Design the piece that holds a drone's 22 mm arm tube from above, against a flat plate. Measured from the tube's axis, the plate lies 16 mm up and has two 3.4 mm holes, 16 mm to either side. A matching lower piece has holes on the same two lines and must be drawn up against the tube. M3 bolts come up from below and end 7 to 9 mm above the axis; M3 plate screws come down to about 10 mm above it. Some positions also need a 2 × 6 mm dowel, on top of the tube, to fix the arm's length and rotation. At full thrust the worst-placed clamp takes 214 N upward from the tube; a hard landing can pull one bolt down with 785 N. Along the tube, 9 mm is free at the tightest place. Each aircraft takes 24, or 240 a year.

The tube must be squeezed, and the plate held, on the same two lines. I tap both holes M3 right through: the clamp bolt enters from below and the plate screw from above. Over 6 mm of thread holds each bolt.

The shape is one outline through 8 mm of 6061-T6, so it is milled in profile and then drilled and tapped in a jig. A 3 mm ring wraps the tube. Beside it stand two 7 mm pillars, which leave 2 mm of metal each side of the thread. The metal between the pillars above the ring is cut away to save mass.

The lower edge stops 0.3 mm above the tube's axis, so a matching half leaves a 0.6 mm gap and the bolts grip the tube before the halves meet. Ears widen the top to 45 mm and give the plate a broader seat.

Every piece has the 2 mm dowel hole in its crown. One version then serves all 24 places.

CAD program (CadQuery, mm):

```python
"""Upper clamp. The tube's axis is z, and up, toward the plate, is +y. Tapped through: the clamp bolt enters from below, the plate's screw from above. Its crown is reamed for the arm's dowel."""

import math

import cadquery as cq

M3 = 3
ARM_D = 22
CLAMP_H, CLAMP_T, CLAMP_W, CLAMP_GAP, CLAMP_BOLTS = 32, 8, 39, 0.6, 32
CLAMP_EAR_W, CLAMP_EAR_H, CLAMP_RING_R, CLAMP_PILLAR_X, CLAMP_FILLET = 45, 1.5, 14, 12.5, 2.2
PIN_D = 2


def bores(body, points, top, diameter, depth):
    """Cuts plain holes in the body, each from its (x, z) point at height top, downward along y."""
    tools = (
        cq.Workplane("XZ", origin=(0, top, 0))
        .pushPoints(points)
        .circle(diameter / 2)
        .extrude(depth)
    )
    return body.cut(tools)


def inner_corner(edge):
    """Whether an edge is where a pillar meets the ring or an ear."""
    x, y = abs(edge.Center().x), edge.Center().y
    at_ring = abs(x - CLAMP_PILLAR_X) < 0.01 and y < CLAMP_RING_R
    at_ear = abs(x - CLAMP_W / 2) < 0.01 and y > CLAMP_H / 4
    return at_ring or at_ear


hole = M3
dowel = True

top = CLAMP_H / 2
ear_y = top - CLAMP_EAR_H
ring_y = math.sqrt(CLAMP_RING_R**2 - CLAMP_PILLAR_X**2)

piece = (
    cq.Workplane("XY")
    .moveTo(-CLAMP_W / 2, CLAMP_GAP / 2)
    .lineTo(CLAMP_W / 2, CLAMP_GAP / 2)
    .lineTo(CLAMP_W / 2, ear_y)
    .lineTo(CLAMP_EAR_W / 2, ear_y)
    .lineTo(CLAMP_EAR_W / 2, top)
    .lineTo(CLAMP_PILLAR_X, top)
    .lineTo(CLAMP_PILLAR_X, ring_y)
    .threePointArc((0, CLAMP_RING_R), (-CLAMP_PILLAR_X, ring_y))
    .lineTo(-CLAMP_PILLAR_X, top)
    .lineTo(-CLAMP_EAR_W / 2, top)
    .lineTo(-CLAMP_EAR_W / 2, ear_y)
    .lineTo(-CLAMP_W / 2, ear_y)
    .close()
    .extrude(CLAMP_T / 2, both=True)
    .edges("|Z")
    .filter(inner_corner)
    .fillet(CLAMP_FILLET)
)
piece = piece.cut(cq.Workplane("XY").circle(ARM_D / 2).extrude(CLAMP_T, both=True))
piece = bores(piece, [(s * CLAMP_BOLTS / 2, 0) for s in (1, -1)], top, hole, CLAMP_H)
if dowel:
    piece = bores(piece, [(0, 0)], CLAMP_RING_R, PIN_D, CLAMP_RING_R)

result = piece
```
